- Job: clamp the inner ring of a crossed roller bearing on the output hub of a robot's hip joint.
- Datum: the front of the hub's flange. From there a 50 mm stub runs 26.5 mm to the hub's end face.
- The bearing's inner ring sits against the flange: bore 50, width 13 mm with a tolerance of 0 to -0.075.
- A link plate is pulled toward the hub's end face by six M5 screws, about 6 kN each. It must press on this part, even with the narrowest bearing.
- A fixed plate surrounds the part with a 59 mm hole. A rubber face seal, 57.1 mm inside, has to sit on the part next to the link.
- The leg's bending through the joint peaks at 304 N m.
- Indoors, sealed from dust. 100 a year.

The length decides whether this ring works. The narrowest bearing is 12.925 mm wide, so I leave it a seat of 12.91 mm. The ring is then 26.5 - 12.91 = 13.59 mm long. With the narrowest bearing the two make 26.515 mm, only 0.015 mm more than the stub, so the ring's length must be held to 0 to +0.02 mm and the stub's to 0 to -0.02 mm. Then the ring always stands a little proud of the hub's end, and the screws clamp the bearing instead of the hub.

The bore is 50.03 mm, a close sliding fit on the stub. An outside of 58 mm stretches the seal by 0.9 mm and leaves 0.5 mm all round in the fixed plate.

Inside its 0.3 mm chamfers the end face has about 574 mm². The screws' 36 kN press on it with 63 MPa, while 304 N m of bending takes off at most about 41 MPa at the rim, so the joint stays closed. 7075 bears that easily. It is a plain ring turned from bar, with no holes, because the screws pass inside it into the hub.

The part in build123d (millimetres):

```python
"""Hub ring. z points toward the link; the front of the hub's flange lies at z = -11.5."""

import math
from collections import namedtuple
from dataclasses import dataclass, replace
from build123d import *

FIT = 0.03  # a pilot is this much under its H7 bore
NIP = 0.09  # the seats of an output bearing are this much narrower than its rings (0 to -0.075), so that the screws clamp the narrowest too
GAP = 1  # between a mount plate and the link that turns over it
LEAD = 0.3  # lead-in chamfer of seats and pilots
Bolts = namedtuple("Bolts", "pcd m n start")
Bearing = namedtuple("Bearing", "bore d width split")  # split: the diameter between its rings
Motor = namedtuple("Motor", "d stack overhang inside gap bore rim slots poles foot")  # foot: how far from the axis the foot of its plug ends
Reducer = namedtuple("Reducer", "d width pitch length boss bore")  # ring diameter and width, tooth circle, length over all, output boss, input bore
Connector = namedtuple("Connector", "size row pins amps hood")  # its socket's outline and distance from the axis, (place, hole) of its pins, its rating, its plug's height
Driver = namedtuple("Driver", "d cap screws bus motor amps")  # diameters of board and cap, two screws, connectors of bus and motor, peak phase current
PROUD = 1.5  # the output bearing stands this far out of its housing, and centres the mount plate
MOTOR_WALL = 6
REAR_FLANGE = 2.5
CAP_FLANGE = 2
LID_T = 1.5
BOARD_T = 1.6
RING_MAGNET = (20, 8, 2)
MAGNET_GAP = 2  # from both magnets to the board that carries the encoder chips
LARGE_BUS = Connector((15, 7), 17, ((-5, 2.4), (-0.9, 2.4), (3.1, 0.7), (5.3, 0.7)), 40, 10)
LARGE_MOTOR = Connector((20, 6), 21, ((-8.3, 0.7), (-4.6, 2.4), (0, 2.4), (4.6, 2.4), (8.3, 0.7)), 40, 0)


@dataclass(frozen=True)
class Module:
    """Depths run from the face under the mount plate back to the cap."""
    d: int
    plate: float
    bearing: Bearing
    hub: float
    pilot: float
    output: Bolts
    mount: Bolts
    boss: Bolts
    pins: Bolts  # spring pins between the boss's screws: they share the peak torque with them, and yield to the scatter of the reducer's holes
    reducer: Reducer
    motor: Motor
    journal: Bearing
    rear: Bolts
    driver: Driver
    cap: float

    face = property(lambda s: s.plate + GAP)  # height of the output face
    seat = property(lambda s: s.bearing.width - PROUD)
    ring_back = property(lambda s: s.seat + s.reducer.length)
    ring_front = property(lambda s: s.ring_back - s.reducer.width)
    seam = property(lambda s: s.ring_back - 2.5)
    wall = property(lambda s: s.ring_back + MOTOR_WALL)
    stack_front = property(lambda s: s.wall + 0.5 + s.motor.overhang)
    stack_back = property(lambda s: s.stack_front + s.motor.stack)
    mouth = property(lambda s: s.stack_back + s.motor.overhang + 2)
    back = property(lambda s: s.mouth + REAR_FLANGE + CAP_FLANGE)  # the rear mounting face
    journal_back = property(lambda s: s.stack_back + 3 + s.journal.width)
    track = property(lambda s: s.journal_back + 2)  # the shoulder that the encoder's ring sits on
    board = property(lambda s: s.track + RING_MAGNET[2] + MAGNET_GAP)
    end = property(lambda s: s.back + s.cap)
    head = property(lambda s: s.output.pcd / 2 + 1.12 * s.output.m + 2)  # radius of a plate on the output
    hollow = property(lambda s: s.reducer.bore // 2)  # bore of the rotor shaft
    stem_seal = property(lambda s: s.hollow + 1)  # its outside
    pin_length = property(lambda s: 2 * int(s.pins.m + 1))  # half in the hub, half in the boss
    spacer = property(lambda s: round(s.end - LID_T - s.board - BOARD_T))  # between board and lid
    dowel = property(lambda s: max(2.5, s.output.m - 1))  # clocks the link on the hub
    closing = property(lambda s: Bolts(s.mount.pcd, max(2.5, s.mount.m - 1), 2, 90))  # these two pairs of screws keep the module shut without a link
    cap_closing = property(lambda s: Bolts(s.rear.pcd, 2, 2, 0))


B6800, B6801 = Bearing(10, 19, 5, 12.9), Bearing(12, 21, 5, 14.9)
LARGE_DRIVER = Driver(54, 60, Bolts(47, 2.5, 2, 0), LARGE_BUS, LARGE_MOTOR, 40)
J78 = Module(78, 6, Bearing(30, 55, 10, 42.1), 47, 25, Bolts(38, 4, 6, 0), Bolts(62, 3, 6, 0), Bolts(22, 4, 6, 30), Bolts(22, 3, 3, 0),
             Reducer(70, 6, 50.8, 15.5, 35, 8), Motor(60, 10, 4.5, 43, 0.6, 33, 1.8, 18, 20, 27.5), B6800, Bolts(69, 3, 4, 45), LARGE_DRIVER, 10)
J104 = Module(104, 8, Bearing(50, 80, 13, 64.3), 70, 44, Bolts(58, 5, 8, 22.5), Bolts(90, 4, 8, 22.5), Bolts(32, 5, 8, 0), Bolts(40, 5, 4, 22.5),
              Reducer(98, 20, 80, 23.5, 60, 10), Motor(85, 23, 5.5, 63, 0.6, 51, 2.2, 18, 20, 37), B6801, Bolts(93, 4, 6, 30), LARGE_DRIVER, 13)
J95 = replace(J78, d=95, plate=14, bearing=J104.bearing, hub=58, output=Bolts(40, 5, 6, 0), mount=Bolts(87, 4, 6, 30))


def broken(profile):
    """A corner given as (radius, z, chamfer) becomes its two points."""
    points = []
    for before, corner, after in zip(profile[-1:] + profile, profile, profile[1:] + profile[:1]):
        for other in (before, after) if len(corner) > 2 else (None,):
            share = corner[2] / math.dist(corner[:2], other[:2]) if other else 0
            points.append(tuple(round(corner[i] + share * ((other or corner)[i] - corner[i]), 4) for i in (0, 1)))
    return points


def turn(profile):
    """Revolves a (radius, z) profile into the part being built."""
    with BuildSketch(Plane.XZ, mode=Mode.PRIVATE) as section:
        with BuildLine():
            Polyline(*broken(profile), close=True)
        make_face()
    revolve(section.sketch, Axis.Z)


def hub_ring_profile():
    bore = (J95.bearing.bore + FIT) / 2
    return [(bore, PROUD - NIP, LEAD), (J95.hub / 2, PROUD - NIP, LEAD), (J95.hub / 2, J95.face, LEAD), (bore, J95.face, LEAD)]


with BuildPart() as hub_ring:
    turn(hub_ring_profile())

result = hub_ring.part
```
